One planet gear of a gearbox's fast stage turns on this pin, which overhangs from a steel carrier.

With the carrier's rear face as datum: the carrier is 4 mm thick and has a 5 mm hole. Behind it come a washer of 0.5 mm with a 6.1 mm bore, then the planet, 8 mm wide with a hardened bore of 9 mm. A needle cage, 6 × 9 × 8, runs between planet and pin; its needles stop 0.8 mm short of its ends. The planet should have 0.2 mm of end play in all and must not come off. A steel ring 9.8 mm behind the datum is the carrier's axial stop, and the pin may touch it.

Peak load is 510 N across the pin at the planet's middle, 4.6 mm from the datum. Speed on the pin is 875 rpm, 1,170 at most, in grease. 9,000 a year.

Needles run directly on the pin, so it has to be a raceway: 100Cr6, hardened and ground to 5.99 mm. The shape is a head, a barrel and a thinner shank. That is a cold-heading job at 9,000 a year, with little metal lost.

The shank is 5.03 mm for a 0.03 mm press in the carrier. The step up to the barrel is a shoulder that stops on the carrier. From there to the head it is 8.7 mm: washer 0.5, planet 8 and play 0.2. So the pin sets the end play itself, however hard it is pressed.

The head is 11 mm across, 1 mm wider all round than the planet's bore, and 1 mm thick, which ends 0.1 mm short of the stop ring. A 0.6 mm radius under it stays clear of the needles.

The weakest section is the shank at the carrier: 510 × 4.6/12.5 = 188 MPa, low for hardened steel.

The model, in build123d:

```python
"""Input planet pin."""

from build123d import *

PIN_GRIP = 0.03  # a planet pin over its seat
NEEDLE_PLAY = 0.01  # a g5 pin under its needles, in an H6 bore
EDGE = 0.3
PLANET1_W = 8
PIN1_D = 6
PIN1_HOLE = 5
PIN1_HEAD = 11
WASHER_T, PLANET_PLAY, HEAD_T, PIN_EDGE, PIN_FILLET = 0.5, 0.1, 1, 0.2, 0.6
CARRIER1_T = 4


def chamfered(outer, inner=None):
    """The corners (radius, z) of a turned section, outside and inside, with their chamfers."""
    inner = inner or [(0, outer[0][1]), (0, outer[-1][1])]
    ring = [(p[0] / 2, p[1], p[2] if len(p) > 2 else 0) for p in outer + inner[::-1]]
    corners = []
    for k, (r, z, size) in enumerate(ring):
        ways = [Vector(q[0] - r, q[1] - z).normalized() * size for q in (ring[k - 1], ring[(k + 1) % len(ring)])] if size else [Vector(0, 0)]
        corners.append([(r + way.X, z + way.Y) for way in ways])
    return sum(corners[: len(outer)], []), sum(corners[len(outer) :], [])[::-1]


def section(outer, inner=None):
    outside, inside = chamfered(outer, inner)
    with BuildSketch(Plane.XZ) as sketch:
        Polygon(*outside, *inside[::-1], align=None)
    return sketch.sketch


def pin_profile(d, hole, head, width, carrier):
    """Head, raceway and shank. The shoulder at z = 0 stops on the carrier, which sets the planet's end play under the head."""
    under = -(WASHER_T + width + 2 * PLANET_PLAY)
    return [(head, under - HEAD_T, PIN_EDGE), (head, under), (d - NEEDLE_PLAY, under), (d - NEEDLE_PLAY, 0), (hole + PIN_GRIP, 0), (hole + PIN_GRIP, carrier - PIN_EDGE, EDGE)]


PIN1_OUT = pin_profile(PIN1_D, PIN1_HOLE, PIN1_HEAD, PLANET1_W, CARRIER1_T)
profile = PIN1_OUT

with BuildPart() as pin:
    revolve(section(profile), Axis.Z)
    fillet(pin.edges().filter_by(GeomType.CIRCLE).group_by(Axis.Z)[2].sort_by(SortBy.RADIUS)[0], PIN_FILLET)  # under the head, clear of the cage

result = pin.part
```
